- Front end of a slide-in drone battery. It closes the case, holds the plug and leads the pack on to its rails.
- Datum: front end of the aluminium case, at its middle; y forward, heights from the pack's underside.
- Case: 180 × 72 mm. Along both sides runs a groove 2.5 mm deep, from 4 to 8 mm up. M4 threads at x = ±82, 14 and 64.5 mm up.
- Rails: a lip 3.2 mm high runs in each groove, and walls stand 0.4 mm beside the pack. The pack's nose is set down between them by hand and pushed forward.
- Plug: body 56 × 20 mm, centred 34 mm up, with its mating face at y = 15. Its flange's front is 7 mm behind that face and has M3 threads at x = ±35.
- A fixed wall at y = 15 stops the 5.3 kg pack. Two M3 button heads, 5.7 mm across and 1.65 mm high, stand out of it towards the pack at x = ±35, 34 mm up.
- 300 a year.

The plug's face and the stop both lie at y = 15, so the cap is 15 mm long and its flat front takes the blow beside the plug.

I print the cap in PA12. That saves a mould, which 300 caps a year would be slow to repay.

Finding the rails by hand is the main task. The last 6 mm of the nose is bevelled by 3 mm at both sides and below, and each groove widens downward by 2.5 mm over its last 12 mm. A slightly crooked pack then steers itself on to the lips.

Walls are 2.5 mm and the front is 3 mm thick. The plug's window leaves 0.3 mm all round. Two bosses reach back to its flange, with the M3 heads sunk 4 mm so that nothing stands proud of the stop face. Four M4 screws hold the cap to the case, their heads sunk in 8 mm wells for the same reason. At the very front the side bevels leave only 1 mm of wall beside these wells.

The stop wall's own two screw heads enter the M3 recesses. Their 4 mm depth takes both heads, 3.3 mm in all. The pack can lie 0.4 mm to one side in its rails, and a 6.4 mm recess would leave only 0.35 mm round a head. The head could then catch on the front and hold the pack off its stop. So the recesses are 8 mm wide, which leaves 1.15 mm. Their bosses are 11 mm across, which keeps 1.5 mm of wall round the recess and stays 1.2 mm clear of the plug's window.

The model, in CadQuery:

```python
"""Plug cap. The case's front end lies at y = 128 and the pack's underside at z = 66."""

import math
import cadquery as cq

M3_CLEAR = 3.4
M4_CLEAR = 4.5
PACK_HALF, PACK_BOTTOM, PACK_TOP, PACK_EDGE = 90, 66, 138, 6
CASE_TO = 128
PACK_FRONT = 143
PACK_GROOVE = (70, 74)
PACK_GROOVE_DEPTH = 2.5
PACK_NOSE, GROOVE_FLARE = (3, 6), (2.5, 12)  # depth and length of the lead-ins on the plug cap
PORT_X = 82
PORT_ZS = (80, 130.5)
CAP_WALL = 2.5
CAP_SEAT = 4
CAP_BOSS = 12.4
POWER_Z = 100
POWER_SIZE = (56, 20)
POWER_SCREW_X = 35


def both_sides(half):
    """The corners of one half and their mirror images in u."""
    return half + [(-u, v) for u, v in reversed(half)]


PACK_PORTS = [(x, z) for x in (-PORT_X, PORT_X) for z in PORT_ZS]


def across(y):
    """The plane across the battery at y; its u is x, its v is z, and its normal points aft."""
    return cq.Workplane("XZ", origin=(0, y, 0))


def pack_body(length, wall=0):
    """The pack's outline, inset by wall, run forward from the case's front end."""
    side, groove = PACK_HALF - wall, PACK_HALF - PACK_GROOVE_DEPTH - wall
    low, top = PACK_BOTTOM + wall, PACK_TOP - wall
    half = [(groove, low)] if wall else [(side, low), (side, PACK_GROOVE[0]), (groove, PACK_GROOVE[0])]
    half += [
        (groove, PACK_GROOVE[1] + wall),
        (side, PACK_GROOVE[1] + wall),
        (side, top - PACK_EDGE + wall * 0.6),
        (side - PACK_EDGE + wall * 0.6, top),
    ]
    body = across(CASE_TO).polyline(both_sides(half)).close().extrude(-length)
    body = body.edges("|Y").edges("<Z").fillet(1 if wall else 0.8)
    return body.edges("|Y").edges(">Z or >>Z[-2]").fillet(2)


def pack_room(length, wall, boss):
    """The room inside a wall, with a boss round each screw port."""
    room = pack_body(length, wall)
    for x, z in PACK_PORTS:
        low, high = (z - boss / 2, PACK_TOP + boss) if z > POWER_Z else (PACK_GROOVE[1] + 2 - boss / 4, z + boss / 2)
        room = room.cut(
            across(CASE_TO)
            .center(x + math.copysign(boss / 2, x), (low + high) / 2)
            .rect(2 * boss, high - low)
            .extrude(-length)
            .edges("|Y")
            .fillet(boss / 2 - 1)
        )
    return room


def pack_nose(wall=0):
    """The lead-in on the battery's nose: bevels at both sides and below."""
    depth, length = PACK_NOSE

    def section(inset):
        return both_sides([(PACK_HALF - inset, PACK_BOTTOM + inset), (PACK_HALF - inset, PACK_TOP + 1)])

    return (
        across(PACK_FRONT - 3 * length)
        .polyline(section(wall - 2 * depth))
        .close()
        .workplane(offset=-3 * length)
        .polyline(section(wall + depth))
        .close()
        .loft(ruled=True)
    )


room = pack_room(PACK_FRONT - CASE_TO - 3, CAP_WALL, CAP_BOSS).intersect(pack_nose(CAP_WALL))
cap = pack_body(PACK_FRONT - CASE_TO).intersect(pack_nose()).cut(room)

flare = [
    (PACK_FRONT - GROOVE_FLARE[1], PACK_GROOVE[0]),
    (PACK_FRONT, PACK_GROOVE[0] - GROOVE_FLARE[0]),
    (PACK_FRONT, PACK_GROOVE[0]),
]
for side in (-1, 1):
    cap = cap.cut(
        cq.Workplane("YZ", origin=(side * PACK_HALF, 0, 0))
        .polyline(flare)
        .close()
        .extrude(PACK_GROOVE_DEPTH, both=True)
    )

width, height = POWER_SIZE
cap = cap.cut(across(CASE_TO).center(0, POWER_Z).rect(width + 0.6, height + 0.6).extrude(CASE_TO - PACK_FRONT))

power_screws = [(-POWER_SCREW_X, POWER_Z), (POWER_SCREW_X, POWER_Z)]
cap = (
    cap.union(across(PACK_FRONT - 1).pushPoints(power_screws).circle(11 / 2).extrude(6))
    .cut(across(PACK_FRONT).pushPoints(power_screws).circle(M3_CLEAR / 2).extrude(7))
    # also takes the stop wall's screw head when the pack lies to one side
    .cut(across(PACK_FRONT).pushPoints(power_screws).circle(8 / 2).extrude(4))
)

cap = cap.cut(across(CASE_TO).pushPoints(PACK_PORTS).circle(M4_CLEAR / 2).extrude(-CAP_SEAT)).cut(
    across(CASE_TO + CAP_SEAT).pushPoints(PACK_PORTS).circle(8 / 2).extrude(CASE_TO - PACK_FRONT)
)

result = cap
```
